A drone motor's shaft ties propeller, rotor and bearings together. Heights are from the motor's mounting face.

1. Two bearings with 6 mm bores, at 6.5 to 11.5 and 22 to 27. The shaft must slide out of them for cleaning.
2. A wave washer, 6.5 to 10.5 mm across, pushes up at 28.5 with 12 N. It stands on a 1 mm spacer with a 6.05 mm bore, which lies on the upper bearing.
3. The rotor's cap has a 6.5 mm bore from 29.7 to 35.8 and must be centred and supported from below.
4. The propeller sits at 35.8. Its hub has a 6 mm bore, is 8 to 15 mm thick, and is clamped by an M6 x 1 nut. Nothing may rise above 70.
5. An M3 screw enters 6.5 mm from below and holds a retainer against the shaft's end at 5.7.
6. Loads: 50 N upward and 2 N m of bending from the propeller.
7. 10,000 a year.

Bending governs. Under the collar a round relief leaves 5.69 mm, where 2 N m makes 32 × 2,000 / (π × 5.69³) = 111 MPa. Stainless 420, turned, hardened and then ground, suits both that and the bearing fits. The 4.7 mm thread relief would see 196 MPa with a loose nut. Root radii are 0.5 mm against cracks. Reliefs that only touched the collar's faces would end 0.14 mm short of them along the shaft and leave a sharp corner at each, so both cut 0.15 mm into the collar, and their radius takes the corner away. That leaves the collar 0.9 mm thick between them, and flat from 7.4 mm across for the washer and from 7.9 mm for the cap.

The 5.99 mm journal slides in the bearings. A 9.5 mm collar fills the height between washer and cap, and takes the nut's clamping force so that no bearing does. Above it a straight knurl, up to 32.7 and drawn plain in the model, holds the nut's torque, and from there a 6.52 mm land presses into the cap and centres it. A 5.98 mm register then centres the propeller.

The thread starts at 43 mm, low enough for an 8 mm hub, and the tip at 62 mm leaves a full nut above a 15 mm one. The tip's hole is blind and the M3 drilling stops 10 mm up, so the shaft is solid at every relief.

The model, in OpenSCAD:

```openscad
// Shaft.

$fn = 96;

CAP_TOP = 35;
HUB_Z = 29.7;
HUB_BORE = 6.5;
LEAD_IN = 0.3;
BEARING_BORE = 6;
BEARING_W = 5;
LOWER_BEARING_Z = 6.5;
UPPER_BEARING_Z = 22;
SPACER_H = 1;
SPACER_Z = UPPER_BEARING_Z + BEARING_W;
WASHER_H = 0.5;  // 0.8 free, 40 N/mm: it lifts the rotor with 12 N, as the thrust does, and with 6 to 18 N over the stack's +-0.15
WASHER_Z = SPACER_Z + SPACER_H;
RETAINER_CUP_DEPTH = 0.8;
SCREW_D = 3;
SCREW_PITCH = 0.5;
SHAFT_Z = LOWER_BEARING_Z - RETAINER_CUP_DEPTH;
SHAFT_TOP = 62;
JOURNAL_D = BEARING_BORE - 0.01;  // g6, so that the rotor draws out
COLLAR_D = 9.5;  // bears the propeller nut's pull under the hub
COLLAR_Z = WASHER_Z + WASHER_H;
PRESS_D = HUB_BORE + 0.02;  // a ground land, which centres the cap
PRESS_TOP = CAP_TOP + 0.2;  // below the roots of the small pyramids on the cap's top face, which grip the propeller
REGISTER_D = 5.98;  // centres a propeller hub with the standard 6 mm bore
PROP_THREAD = 6;
THREAD_Z = 43;
THREAD_RELIEF_D = 4.7;
THREAD_RELIEF_W = 2;
// Round-bottomed, since the propeller bends the shaft at them; the depth at the collar, into the shaft and into the collar's faces, so that no sharp corner stays
RELIEF_R = 0.5;
RELIEF_DEPTH = 0.15;
TIP_CHAMFER = 0.8;
TIP_HOLE = 2.3;
TIP_HOLE_DEPTH = 15;  // blind: the shaft is solid through thread relief, hub and upper bearing
DRILL_POINT = 0.3;  // of the drill's diameter, at 118 degrees
TIP_CENTRE_D = 2.7;  // 60 degree centre
TAP_DEPTH = 8;
TAP_DRILL_DEPTH = 10;
eps = 0.01;

journal = JOURNAL_D / 2;
press = PRESS_D / 2;
register = REGISTER_D / 2;
thread = PROP_THREAD / 2;
relief_z = THREAD_Z - THREAD_RELIEF_W / 2;

// The half section (radius, z) of the turned piece
module half_section() {
    polygon([
        [0, SHAFT_Z], [journal - LEAD_IN, SHAFT_Z], [journal, SHAFT_Z + LEAD_IN],
        [journal, COLLAR_Z], [COLLAR_D / 2, COLLAR_Z], [COLLAR_D / 2, HUB_Z], [press, HUB_Z],
        [press, PRESS_TOP - 2 * LEAD_IN], [register, PRESS_TOP], [register, relief_z],
        [thread, relief_z], [thread, SHAFT_TOP - TIP_CHAMFER], [thread - TIP_CHAMFER, SHAFT_TOP], [0, SHAFT_TOP]
    ]);
}

// Round reliefs on each side of the collar and under the thread
module reliefs() {
    translate([journal - RELIEF_DEPTH + RELIEF_R, COLLAR_Z + RELIEF_DEPTH - RELIEF_R])
        circle(RELIEF_R);
    translate([press - RELIEF_DEPTH + RELIEF_R, HUB_Z - RELIEF_DEPTH + RELIEF_R])
        circle(RELIEF_R);
    translate([THREAD_RELIEF_D / 2 + RELIEF_R, relief_z - THREAD_RELIEF_W / 2 + RELIEF_R])
        offset(r = RELIEF_R)
            square([thread - 2 * RELIEF_R, THREAD_RELIEF_W - 2 * RELIEF_R]);
}

// Drilled hole with its centre, down from z = 0
module tip_hole() {
    centre_depth = (TIP_CENTRE_D - TIP_HOLE) / 2 / tan(30);
    rotate_extrude()
        polygon([
            [0, -TIP_HOLE_DEPTH - DRILL_POINT * TIP_HOLE], [TIP_HOLE / 2, -TIP_HOLE_DEPTH],
            [TIP_HOLE / 2, -centre_depth], [TIP_CENTRE_D / 2, 0],
            [TIP_CENTRE_D / 2, eps], [0, eps]
        ]);
}

// M3 for the retaining screw
module screw_hole() {
    translate([0, 0, -eps]) {
        cylinder(h = TAP_DRILL_DEPTH + eps, d = SCREW_D - SCREW_PITCH);
        cylinder(h = TAP_DEPTH + eps, d = SCREW_D);
    }
}

difference() {
    rotate_extrude()
        difference() {
            half_section();
            reliefs();
        }
    translate([0, 0, SHAFT_TOP]) tip_hole();
    translate([0, 0, SHAFT_Z]) screw_hole();
}
```
